A small gearmotor spreads the hooks of a bin gripper through a crank, a bar and a lever. I'd like you to do the crank. With the hooks spread, a bin hangs on them, so the position must hold with no current.

Datum is the motor's axis, with the lever to the right. The output is 6 mm round with a flat 2.5 off its axis, 3.8 long, and an M3 thread in its end. The bar measures 81.07 between its eyes and turns on a shoulder screw with an M3 thread. The lever's pin lies 88 right and 13 down with the hooks shut, and 89.13 right and 12.95 down when spread. The frame's flat underside is 16 above the axis and may serve as a stop. The motor stalls at 2 N m. Dry, indoors; 8,000 a year.

To hold without current, the crank must stand in line with its bar when the hooks are spread. The lever's pin is then 90.07 mm away, and taking off the 81.07 mm bar leaves an arm of 9 mm.

The crank turns 30.5°, which takes it 3° past that line. There a heel meets the frame. Its rounded end has a radius of 3.5 mm, centred 16 mm from the axis and 56.7° round from the arm. At the stop that centre stands 12.5 mm up, and 12.5 + 3.5 = 16 mm is the frame's height. A stalled motor presses there with 2 N m / 10 mm = 200 N.

It is a flat part, laser cut from 4 mm S235, with one M3 thread for the bar's screw, and zinc plated. The D-shaped bore has 0.1 mm of play on the shaft. At 4 mm, the crank stands 0.2 mm proud of the output, so a washer and screw clamp it tight.

The model, in build123d:

```python
"""Gripper crank."""

from math import acos, asin, atan2, cos, degrees, hypot, radians, sin
from build123d import *

PLATE = 6
SKIN = 2
GRIP_Z = (377, 416)
HOOK_X = 206
HOOK_SWING = 5
ROD_Z = 398
GEAR_MODULE = 0.7
GEAR_TEETH = 20
ROD_GAP = GEAR_MODULE * GEAR_TEETH
LEVER = 13
CRANK = 9
CRANK_T = 4
GRIP_MOTOR_X = 125
LEVER_SHUT = (HOOK_X + ROD_GAP / 2 - GRIP_MOTOR_X, -LEVER)
LEVER_SPREAD = (LEVER_SHUT[0] + LEVER * sin(radians(HOOK_SWING)), -LEVER * cos(radians(HOOK_SWING)))
BAR_LENGTH = hypot(*LEVER_SPREAD) - CRANK
CRANK_SHUT = degrees(atan2(*LEVER_SHUT[::-1]) - acos((CRANK**2 + hypot(*LEVER_SHUT) ** 2 - BAR_LENGTH**2) / (2 * CRANK * hypot(*LEVER_SHUT))))
PAST_CENTRE, HEEL, HEEL_R = 3, 16, 3.5
CRANK_SWING = round(degrees(atan2(*LEVER_SPREAD[::-1])) - CRANK_SHUT + PAST_CENTRE, 1)
HEEL_ANGLE = degrees(asin((GRIP_Z[1] - SKIN - ROD_Z - HEEL_R) / HEEL)) - CRANK_SHUT - CRANK_SWING


def flatted(d, flat):
    """A round with one flat, which faces +x."""
    with BuildSketch() as sketch:
        Circle(d / 2)
        with Locations((flat + d / 2, 0)):
            Rectangle(d, d, mode=Mode.SUBTRACT)
    return sketch.sketch


def eyes(length, r0, r1):
    """A lever from an eye at the origin to an eye at x = length."""
    lean = acos((r0 - r1) / length)
    a, b = (r0 * cos(lean), r0 * sin(lean)), (length + r1 * cos(lean), r1 * sin(lean))
    with BuildSketch() as sketch:
        with BuildLine():
            ThreePointArc(a, (-r0, 0), (a[0], -a[1]))
            Line((a[0], -a[1]), (b[0], -b[1]))
            ThreePointArc((b[0], -b[1]), (length + r1, 0), b)
            Line(b, a)
        make_face()
    return sketch.sketch


def holes(plane, points, d, depth=None):
    """Holes from the plane inward; through everything if no depth is given."""
    with Locations(plane), Locations(*points):
        Cylinder(d / 2, depth, align=(Align.CENTER, Align.CENTER, Align.MAX), mode=Mode.SUBTRACT) if depth else Hole(d / 2)


def window(plane, sketch, reach=2 * PLATE):
    extrude(plane * sketch, amount=reach, both=True, mode=Mode.SUBTRACT)


with BuildPart() as part:
    extrude(eyes(CRANK, 7, 4.5), amount=CRANK_T)
    extrude(Rot(0, 0, HEEL_ANGLE) * eyes(HEEL, 7, HEEL_R), amount=CRANK_T)
    window(Plane.XY, flatted(6.1, 2.57))
    holes(Plane.XY, [(CRANK, 0)], 3)

result = part.part
```
